The bending joint of a robot's wrist has a gearbox whose open side needs a cover that keeps its grease in.

Heights count outward from the gearbox's flange face, which is 168 mm across. A 132 mm spigot stands 2 mm above it. Inside, planet gears turn within a 101 mm circle and reach up to 11 mm. Twenty 9 mm holes lie on a 150 mm circle, at ±24 to ±108° in steps of 12°, and at ±151 and ±163°. The M8 screws that clamp the gearbox to the wrist housing pass through these holes, and through the cover as well. The joint peaks at 1,000 N m.

An O-ring of 127 mm bore and 2.5 mm cord is available. Grease leaves here at refilling, through an M10 x 1 outlet with a plug 8 mm long. The cover is the wrist's outermost face and gets knocked. 1,500 a year.

Everything that matters here is round and concentric, so the cover is turned from 6061-T6, light at the end of the arm, then drilled, tumbled and painted.

It is 168 across, like the flange. A 132.2 bore, 4 deep, fits over the 2 mm spigot and leaves 2 for the O-ring, which squeezes the cord by a fifth. Behind it the inside is 112 wide and 12.5 deep, 1.5 clear of the planet gears' ends.

The rim is 17 thick. Counterbores 8 deep sink the screw heads and leave 9 under them. Aluminium limits the preload: 15 kN on the 69 mm² under a head gives 217 MPa, below the yield of about 276. The joint needs only 1,000 / (0.075 × 20 × 0.15) = 4.4 kN per screw.

The middle is 7.5 thick. A small centre boss adds 1, so that the outlet's thread takes the whole plug.

The part in CadQuery (millimetres):

```python
"""Wrist cover."""

import math
import cadquery as cq

CLEAR = {4: 4.5, 5: 5.5, 6: 6.6, 8: 9, 10: 11, 12: 13.5, 16: 17.5, 20: 22}
GROOVE_H = 2
NIPPLE_D = 10  # DIN 71412 A and DIN 906
WRIST_COVER_D, WRIST_COVER_RIM, WRIST_COVER_H = 168, 17, 21
REDUCER = {  # levels: where case, flange and spigot begin, and the case's end; bolts: size, radius, number
    "J5": {"spigot": 132, "levels": (3, 30, 44, 46), "case_bolts": (8, 75, 20)},
}
CASE_BOLT_ANGLES = {"J5": (*range(24, 109, 12), 151, 163)}


def polar(r, angle, centre=(0, 0)):
    return centre[0] + r * math.cos(math.radians(angle)), centre[1] + r * math.sin(math.radians(angle))


def case_bolts(axis):
    return [polar(REDUCER[axis]["case_bolts"][1], sign * angle) for sign in (1, -1) for angle in CASE_BOLT_ANGLES[axis][::sign]]


WRIST_COVER_SEAT = REDUCER["J5"]["spigot"] / 2
WRIST_COVER_STEP = REDUCER["J5"]["levels"][3] - REDUCER["J5"]["levels"][2] + GROOVE_H
WRIST_COVER_OUTSIDE = [(WRIST_COVER_D / 2, 0), (WRIST_COVER_D / 2, WRIST_COVER_RIM - 1), (WRIST_COVER_D / 2 - 1, WRIST_COVER_RIM), (66, WRIST_COVER_RIM), (63, WRIST_COVER_H - 1),
                       (10, WRIST_COVER_H - 1), (9, WRIST_COVER_H)]
WRIST_COVER_INSIDE = [(WRIST_COVER_SEAT + 0.4, 0), (WRIST_COVER_SEAT + 0.1, 0.3), (WRIST_COVER_SEAT + 0.1, WRIST_COVER_STEP), (56, WRIST_COVER_STEP), (56, 12.5), (0, 12.5)]

result = (
    cq.Workplane("XZ")
    .polyline([*WRIST_COVER_OUTSIDE, (0, WRIST_COVER_H), *WRIST_COVER_INSIDE[::-1]])
    .close()
    .revolve(360, (0, 0, 0), (0, 1, 0))
    # case bolts
    .copyWorkplane(cq.Workplane("XY", origin=(0, 0, WRIST_COVER_RIM)))
    .pushPoints(case_bolts("J5"))
    .cboreHole(CLEAR[8], 14, 8)
    # grease way, threaded right through
    .copyWorkplane(cq.Workplane("XY", origin=(0, 0, WRIST_COVER_H)))
    .hole(NIPPLE_D)
)
```
